Design the upper housing of a servo motor. It closes the gear room, holds the upper ends of the shafts and mounts the servo. Datum: middle of its lower joint, x toward the output, z up, mm.

- Below: a 40x20 body with an eight-sided lip, 38.17x18.17, corners cut about 5.1, 1.7 high, which aligns the two. An O-ring round the lip at z 0.5 seals against the wall of the upper housing.
- Four M2 screws at x ±17.9, y ±7.9 reach z 3.5.
- Output at x 10: bearing 6x13x3.5 from z 10.1, 410 N sideways; above it a 6x1 O-ring on the Ø6 shaft. A horn turns from z 16.5.
- Flanged bushes Ø4.02x2, flange back at z 10.1, at x −0.8 (300 N) and −9.8. Pins reach z 13.1 and 12.
- Gears: Ø17.6 at x 10 up to z 6.9; Ø14.7 at x −0.8 up to z 9.6.
- Mounting face z 4.4, M4 cap screws on 48x10, 3.48 N m.
- Dust and damp wiping. 3,000 a year.

Bearing, bushes and lip must line up, so their seats are all milled from the joint side in one set-up, in 6061-T6.

The room is 38.2 x 18.2 mm. That leaves 0.9 mm walls and 0.3 mm beside the largest gear. A 6 mm wide spine under the roof carries both bushes and runs into the bearing seat. The roof beside it is relieved to z 11.2.

The bearing seat is 12.99 mm for a press fit. An 11 mm relief, 0.2 mm deep, keeps the roof off the inner ring. Above it a 7.7 mm pocket squeezes the O-ring by about 15%, and the shaft leaves through a 6.2 mm hole. The boss ends at z 15.4, 1.1 mm under the horn.

Ears 2.5 mm thick carry the mounting holes. At stall each screw takes 3,480 / (4 x 24.5) = 36 N. The holes are 4.3 mm and open outward through 2.6 mm slots. The case screws get 4.8 mm of thread, more than they reach.

CAD program (CadQuery, mm):

```python
"""Top case."""

import math

import cadquery as cq

CASE_L, CASE_W, CASE_R = 40, 20, 1.5
SHOULDER_H, DECK_H, BOSS_H = 12, 14.4, 15.4
OUTPUT_X = 10
DECK_INSET, DECK_R, DECK_NOSE_R = 1, 1, 2.5
SLOPE_X, SLOPE = -4, 4  # where the deck starts to fall, and its angle
LABEL_FROM, LABEL_L, LABEL_W, LABEL_R, LABEL_DEEP = 0.6, 12.4, 14.4, 1, 0.25
BOSS_D = 12.4
BOSS_CHAMFER = 0.7
TOP_CHAMFER = 0.6
EAR_SPAN, EAR_W, EAR_Z, EAR_T, EAR_R, EAR_BLEND = 55, 18, 4.4, 2.5, 1, 1.6
EAR_CHAMFER, EAR_PLAIN = 0.4, 1.7  # the chamfer stops short of the wall
MOUNT_L, MOUNT_W, MOUNT_D, MOUNT_SLOT, MOUNT_SLOT_R = 48, 10, 4.3, 2.6, 0.5  # standard servo mount, 48 x 10; it tilts, lead first, into an opening of 41 x 20.5
SCREW_L, SCREW_W = 35.8, 15.8
SCREW_TAP = 4.8
SCREW_DRILL = 6
WALL, ROOM_CORNER, ROOM_R, LEAD_IN = 0.9, 5.1, 4, 0.3  # eight-sided room inside the screws
CEILING, SPINE_Z, SPINE_W, ROOF_END_X, CORNER_R = 11.2, 10.1, 6, 2, 1.6  # inside of the top case
FLOOR_Z = -1.5

# Pitch diameters of the gears, module x teeth
PINION_2, WHEEL_3 = 0.3 * 12, 0.3 * 48
PINION_3, OUTPUT_WHEEL = 0.4 * 11, 0.4 * 43
CENTRE_X = OUTPUT_X - (PINION_3 + OUTPUT_WHEEL) / 2
SECOND_X = CENTRE_X - (PINION_2 + WHEEL_3) / 2
CENTRE_PIN_L = 18
REAM_SHORT = 0.5
BUSH_D = 4
BUSH_L = 2
BUSH_PILOT = 3.8
DECK_BUSH_L = 3.4  # steel foot of the centre pin, in the housing below
CENTRE_PIN_Z = FLOOR_Z - DECK_BUSH_L
END_FLOAT = 0.1
BEARING_D = 13
BEARING_W = 3.5
SEAT_D = BEARING_D - 0.01
SEAT_RELIEF_D, SEAT_RELIEF_DEEP = 11, 0.2  # the top case bears on the outer ring only
SHAFT_RING_D = 7.7
SHAFT_RING_H = 1.2
SHAFT_CLEAR = 6.2
UP = (True, True, False)
PINS = [(CENTRE_X, 0), (SECOND_X, 0)]
BUSH_HOLE_TOPS = (CENTRE_PIN_Z + CENTRE_PIN_L + 2 * END_FLOAT, SPINE_Z + BUSH_L + END_FLOAT + REAM_SHORT)
SLOPE_PLANE = cq.Plane(
    origin=(SLOPE_X, 0, DECK_H),
    xDir=(math.cos(math.radians(SLOPE)), 0, math.sin(math.radians(SLOPE))),
    normal=(-math.sin(math.radians(SLOPE)), 0, math.cos(math.radians(SLOPE))),
)


def level(z):
    return cq.Workplane("XY", origin=(0, 0, z))


def rounded_block(length, width, height, radius, z=0):
    return level(z).box(length, width, height, centered=UP).edges("|Z").fillet(radius)


def cylinder(x, y, z, d, height):
    return level(z).center(x, y).circle(d / 2).extrude(height)


def octagon(half_l, half_w, corner):
    quarter = [(half_l, half_w - corner), (half_l - corner, half_w)]
    half = quarter + [(-x, y) for x, y in quarter[::-1]]
    return half + [(-x, -y) for x, y in half]


def room(z, height):
    """The room inside the case walls and the four screws."""
    points = octagon(CASE_L / 2 - WALL, CASE_W / 2 - WALL, ROOM_CORNER)
    return level(z).polyline(points).close().extrude(height).edges("|Z").fillet(ROOM_R)


def roof(z, height):
    """The relief in the roof, round the spine that runs from the far pin to the bearing."""
    end = level(z).center(ROOF_END_X - CASE_L / 2, 0).rect(CASE_L, CASE_W).extrude(height)
    spine = (
        level(z)
        .center(ROOF_END_X, 0)
        .slot2D(2 * (ROOF_END_X - SECOND_X) + SPINE_W, SPINE_W)
        .extrude(height)
    )
    return room(z, height).intersect(end).cut(spine).edges("|Z and >X").fillet(CORNER_R)


# The case with both ears and their open holes
mounts = (
    level(EAR_Z)
    .center(MOUNT_L / 2, 0)
    .rarray(1, MOUNT_W, 1, 2)
    .circle(MOUNT_D / 2)
    .extrude(EAR_T)
    .union(
        level(EAR_Z)
        .center(EAR_SPAN / 2, 0)
        .rarray(1, MOUNT_W, 1, 2)
        .rect(EAR_SPAN - MOUNT_L, MOUNT_SLOT)
        .extrude(EAR_T)
    )
)
ears = (
    rounded_block(CASE_L, CASE_W, EAR_T, CASE_R, EAR_Z)
    .union(rounded_block(EAR_SPAN, EAR_W, EAR_T, EAR_R, EAR_Z))
    .edges("|Z")
    .filter(lambda e: abs(abs(e.Center().y) - EAR_W / 2) < 1e-4 and abs(e.Center().x) < CASE_L / 2)
    .fillet(EAR_BLEND)
    .cut(mounts)
    .cut(mounts.mirror("YZ"))
    .edges("|Z")
    .filter(lambda e: abs(e.Center().x) > EAR_SPAN / 2 - 1e-4 and abs(e.Center().y) < EAR_W / 2 - EAR_R - 1e-4)
    .fillet(MOUNT_SLOT_R)
)
plain = ears.intersect(level(EAR_Z).box(CASE_L + 2 * EAR_PLAIN, CASE_W, EAR_T, centered=UP))
ears = ears.faces(">Z").edges().chamfer(EAR_CHAMFER).union(plain)

deck = (
    level(SHOULDER_H)
    .box(CASE_L - 2 * DECK_INSET, CASE_W - 2 * DECK_INSET, DECK_H - SHOULDER_H, centered=UP)
    .edges("|Z and <X")
    .fillet(DECK_NOSE_R)
    .edges("|Z and >X")
    .fillet(DECK_R)
    .cut(cq.Workplane(SLOPE_PLANE).rect(2 * CASE_L, 2 * CASE_W).extrude(DECK_H))
    .edges("not(|Z or <Z)")
    .filter(lambda e: abs(e.Center().x - SLOPE_X) > 0.01)
    .chamfer(TOP_CHAMFER)
)
label = (
    cq.Workplane(SLOPE_PLANE)
    .center(-LABEL_FROM - LABEL_L / 2, 0)
    .placeSketch(cq.Sketch().rect(LABEL_L, LABEL_W).vertices().fillet(LABEL_R))
    .extrude(-LABEL_DEEP)
)
deck = deck.cut(label)

boss = cylinder(OUTPUT_X, 0, DECK_H, BOSS_D, BOSS_H - DECK_H).faces(">Z").edges().chamfer(BOSS_CHAMFER)
top = (
    rounded_block(CASE_L, CASE_W, SHOULDER_H, CASE_R)
    .faces(">Z")
    .edges()
    .chamfer(TOP_CHAMFER)
    .union(ears)
    .union(deck)
    .union(boss)
)

# Gear room, with a spine under the roof that carries the bearing and both bushes
top = top.cut(room(0, SPINE_Z))
top = top.newObject(top.faces("<Z").val().innerWires()[0].Edges()).chamfer(LEAD_IN)
top = top.cut(roof(SPINE_Z, CEILING - SPINE_Z))
for d, height in (
    (SEAT_D, BEARING_W),
    (SEAT_RELIEF_D, BEARING_W + SEAT_RELIEF_DEEP),
    (SHAFT_RING_D, BEARING_W + SHAFT_RING_H),
    (SHAFT_CLEAR, BOSS_H),
):
    top = top.cut(cylinder(OUTPUT_X, 0, SPINE_Z, d, height))
for (x, y), end in zip(PINS, BUSH_HOLE_TOPS):
    top = top.cut(cylinder(x, y, SPINE_Z, BUSH_D, BUSH_L + END_FLOAT))
    top = top.cut(cylinder(x, y, SPINE_Z, BUSH_PILOT, end - SPINE_Z))
top = (
    top.edges("%CIRCLE")
    .filter(
        lambda e: abs(e.Center().z - SPINE_Z) < 1e-4
        and any(abs(2 * e.radius() - d) < 1e-4 for d in (SEAT_D, BUSH_D))
    )
    .chamfer(LEAD_IN)
)
top = top.cut(level(0).rarray(SCREW_L, SCREW_W, 2, 2).circle(1).extrude(SCREW_TAP))
top = top.cut(level(0).rarray(SCREW_L, SCREW_W, 2, 2).circle(0.8).extrude(SCREW_DRILL))

result = top
```
